Sliding on a 15 mm bar, this piece locks an anchor's four flukes open or folded, by hand and without tools. The bar has two pairs of opposed lugs, 5 mm wide, reaching 11.5 mm from the axis, with undersides that rise anticlockwise, seen from above, at 8 degrees, and 9.7 mm below one lug of each pair is the top of a 3 mm wide stop lug, square on its clockwise side and sloped on the other, that reaches 10 mm. Measured down from the lower lugs' undersides, the open flukes offer flat faces 18.5 mm below, at 23 mm from the axis and rising outward at 15 degrees; measured down from the upper lugs, the folded flukes' points stand 4.5 mm below, 14.8 mm from the axis, bevelled at 35 degrees; a push on one open fluke lifts the piece with 1.0 kN, knocks must not free it, cast neighbours scatter by some 0.4 mm, the holder is 65 mm across, and 10,000 a year go into salt water and sand.

A twist lock suits wet hands and leaves no thread to fill with sand. I investment cast the collar in 316 stainless, from a die that opens along the bore, and polish it.

It is a dome 52 mm across, with a 16 mm bore and two keyways 6 mm wide. Past the keyways, 8 degree ramps wedge under the lugs after 90 degrees of twist and take up 0.4 mm of scatter each way. Two blocks on top limit the twist and give grip.

The rim is coned at 15 degrees to lie along the open flukes. Inside, a vee groove with 35 degree flanks, 14 mm above the rim, holds the folded points both ways.

Against knocks, two sawtooth catches under the bore meet the stop lug at 62 degrees, over 1.8 mm of height. Pockets 1.2 mm deep in the lugs' tracks have square backs at 45 degrees, which stop a collar that has been lifted over the catch.

The part in CadQuery (millimetres):

```python
"""Collar. Heights run up from the rim's inner edge, 18.5 mm below the lugs' undersides when locked; angles run anticlockwise from a keyway, seen from above."""

from math import cos, radians, sin, tan
import cadquery as cq

CAST_R, SMALL_R = 0.8, 0.5  # radii of cast corners
BORE = 16
LUG_W = 5
LUG_R = 11.5
STOP_W = 3
STOP_R = 10
STOP_DROP = 9.7
HINGE_R = 20
SWING = 75
ROOT_W = 15
ROOT_H = 14
RIM_EDGE = 0.6
BLADE = [  # x, half width, face, height of the flat side, back; radius and depth of the hollow
    (11, ROOT_W / 2, ROOT_H / 2, 13.8, -ROOT_H / 2, 12, -3.5),
    (17, 7.6, 6.9, 11.1, -5.9, 12, -0.7),
    (23, 8.3, 6.7, 7.4, -4.1, 13.5, 1.2),
    (29, 10, 6.4, 3.8, -2.8, 15.5, 2.4),
    (35, 11.9, 6.1, 2.2, -2.5, 18.5, 3.1),
    (41, 13.1, 5.9, 1.9, -2.4, 21, 3.5),
    (47, 13.6, 5.8, 1.9, -2.1, 22, 3.7),
    (53, 13.5, 5.8, 1.9, -1.6, 22, 3.7),
    (59, 12.7, 5.9, 1.9, -1, 20.5, 3.4),
    (65, 11.3, 6.1, 1.9, -0.1, 18, 3),
    (71, 9.1, 6.3, 1.9, 1.1, 14, 2.3),
    (76, 6.4, 6.6, 1.9, 2.4, 10, 1.4),
    (80, 3.7, 6.8, 1.9, 3.7, 7, 0.4),
    (83, 1, ROOT_H / 2, 1.9, 4.9, 4, -0.6)]
TIP_BACK = BLADE[-1][4]
TIP_LAND, SEAT_SLOPE = 0.6, 35  # the tip is bevelled on its hollow side, to the slope of its seat in the collar
COLLAR_R, COLLAR_H, DOME_R, DOME_H, COLLAR_WALL, SKIRT_H = 26, 17, 13, 20, 2.5, 2
KEY_W, KEY_R = LUG_W + 1, LUG_R + 1
BLOCK_W, BLOCK_H, BLOCK_R, BLOCK_FOOT, BLOCK_TURN = 4.5, 5.5, 17, 24, -38
POCKET_TWIST = 45
CATCH_TWIST = 62
LOCK_TWIST = 90
RAMP, LOCK_H = 8, 18.5  # ramps and lugs wedge face to face at this slope and height, and take up 0.4 of scatter each way
CATCH_H, CATCH_LAND, LEAD_IN = 1.8, 0.7, 45  # a seated collar that is knocked loose runs back until a catch meets the stop lug, over this height
POCKET, POCKET_END = 1.2, 60  # depth and twist: lifted over the catch, it is stopped by the pockets' backs until it is lowered again
SEAT_H, SEAT_FLANK = 14, 6  # a vee groove in the cup holds the folded tips, against a squeeze too
LEAN = radians(90 - SWING)
RIM_RISE = COLLAR_WALL * tan(LEAN)  # the rim is coned to lie along the open roots
CATCH_Z = LOCK_H - STOP_DROP - CATCH_H  # above the collar's rim


def sawtooth(length):
    """A square back, a narrow crest and a lead-in; the crest's back corner is the origin."""
    return [(0, 0), (0, -length), (CATCH_LAND + length / tan(radians(LEAD_IN)), -length), (CATCH_LAND, 0)]


def sector(start, end):
    """Reaches from the collar's axis out past its rim."""
    rim = [(2 * COLLAR_R * cos(radians(angle)), 2 * COLLAR_R * sin(radians(angle))) for angle in (start, end)]
    return cq.Workplane("XY", origin=(0, 0, COLLAR_H)).polyline([(0, 0), *rim]).close().extrude(BLOCK_H)


def turned(body, angle):
    """Turns a body about the collar's axis."""
    return body.rotate((0, 0, 0), (0, 0, 1), angle)


cup_r = COLLAR_R - COLLAR_WALL
slope = tan(radians(SEAT_SLOPE))
seat_x, seat_z = HINGE_R - TIP_BACK - TIP_LAND / 2, SEAT_H + TIP_LAND / 2 * slope  # the groove's root
inner_z = seat_z - (seat_x - BORE / 2) * slope
outer_x = seat_x + SEAT_FLANK * cos(radians(SEAT_SLOPE))
outer_z = seat_z - SEAT_FLANK * sin(radians(SEAT_SLOPE))
cup_arc = ((cup_r - outer_x) ** 2 + (outer_z - SKIRT_H) ** 2) / (2 * (cup_r - outer_x))  # runs smoothly into the skirt

# Dome with a coned rim; inside, a cup that gathers the tips into their groove
corners = (0, RIM_RISE, seat_z, inner_z)
collar = (
    cq.Workplane("XZ")
    .moveTo(BORE / 2, DOME_H)
    .lineTo(BORE / 2, inner_z)
    .lineTo(seat_x, seat_z)
    .lineTo(outer_x, outer_z)
    .radiusArc((cup_r, SKIRT_H), cup_arc)
    .lineTo(cup_r, 0)
    .lineTo(COLLAR_R, RIM_RISE)
    .lineTo(COLLAR_R, SKIRT_H)
    .tangentArcPoint((DOME_R, DOME_H), relative=False)
    .close()
    .revolve(360, (0, 0, 0), (0, 1, 0))
    .edges()
    .filter(lambda e: any((e.Center() - cq.Vector(0, 0, z)).Length < 0.01 for z in corners))
    .fillet(SMALL_R)
)

# Catches under the bore: they ride over the stop lug and drop behind it, and are bevelled to gather the tips
bevel_x = BORE / 2 + SMALL_R
bevel = (
    cq.Workplane("XZ")
    .polyline([(bevel_x, CATCH_Z), (bevel_x + SEAT_H, CATCH_Z + SEAT_H * slope), (bevel_x + SEAT_H, 0)])
    .close()
    .extrude(COLLAR_R, both=True)
)
catch = (
    cq.Workplane("YZ", origin=(0, -STOP_W / 2, CATCH_Z))
    .transformed(rotate=(0, 0, 180))
    .polyline(sawtooth(SEAT_H - CATCH_Z))
    .close()
    .extrude(STOP_R)
    .cut(bevel)
)
for twist in (CATCH_TWIST, CATCH_TWIST + 180):
    collar = collar.union(turned(catch, twist))

# Each lug's track: level round the keyway, then a pocket with a square back, then a ramp up to the next block
reach = 2 * COLLAR_R
rise = reach * tan(radians(RAMP))
ramp = (
    cq.Workplane("YZ")
    .polyline([(-reach, 0), (reach, 0), (reach, LOCK_H + rise), (-reach, LOCK_H - rise)])
    .close()
    .extrude(reach, both=True)
)
pocket = (
    cq.Workplane("YZ", origin=(0, -LUG_W / 2, COLLAR_H - POCKET))
    .polyline([(0, 0), (LUG_W - SMALL_R, 0), (LUG_W - SMALL_R + BLOCK_H, BLOCK_H), (0, BLOCK_H)])
    .close()
    .extrude(COLLAR_R)
)
pockets = (
    turned(pocket, POCKET_TWIST)
    .union(turned(pocket, POCKET_END))
    .intersect(cq.Workplane("XY").circle(KEY_R).extrude(2 * COLLAR_H))
)
track = (
    sector(POCKET_TWIST, BLOCK_TURN + 180)
    .cut(turned(ramp, LOCK_TWIST))
    .union(sector(BLOCK_TURN, POCKET_TWIST))
    .union(pockets)
)
for twist in (0, 180):
    collar = collar.cut(turned(track, twist))

# Blocks, which meet the lugs when the keyways are in line
block = (
    cq.Workplane("XZ")
    .polyline([
        (-seat_x - 1, SEAT_H + 1),
        (seat_x + 1, SEAT_H + 1),
        (BLOCK_FOOT, COLLAR_H / 2 + 1),
        (BLOCK_R, COLLAR_H + BLOCK_H),
        (-BLOCK_R, COLLAR_H + BLOCK_H),
        (-BLOCK_FOOT, COLLAR_H / 2 + 1),
    ])
    .close()
    .extrude(BLOCK_W / 2, both=True)
    .edges()
    .fillet(RIM_EDGE)
)
collar = collar.union(turned(block, BLOCK_TURN))

# Bore and keyways
keyways = (
    cq.Workplane("XY")
    .rect(2 * KEY_R, KEY_W)
    .extrude(2 * COLLAR_H)
    .edges("|Z")
    .fillet(CAST_R)
    .union(cq.Workplane("XY").circle(BORE / 2).extrude(2 * COLLAR_H))
)
collar = collar.cut(keyways)

result = collar
```
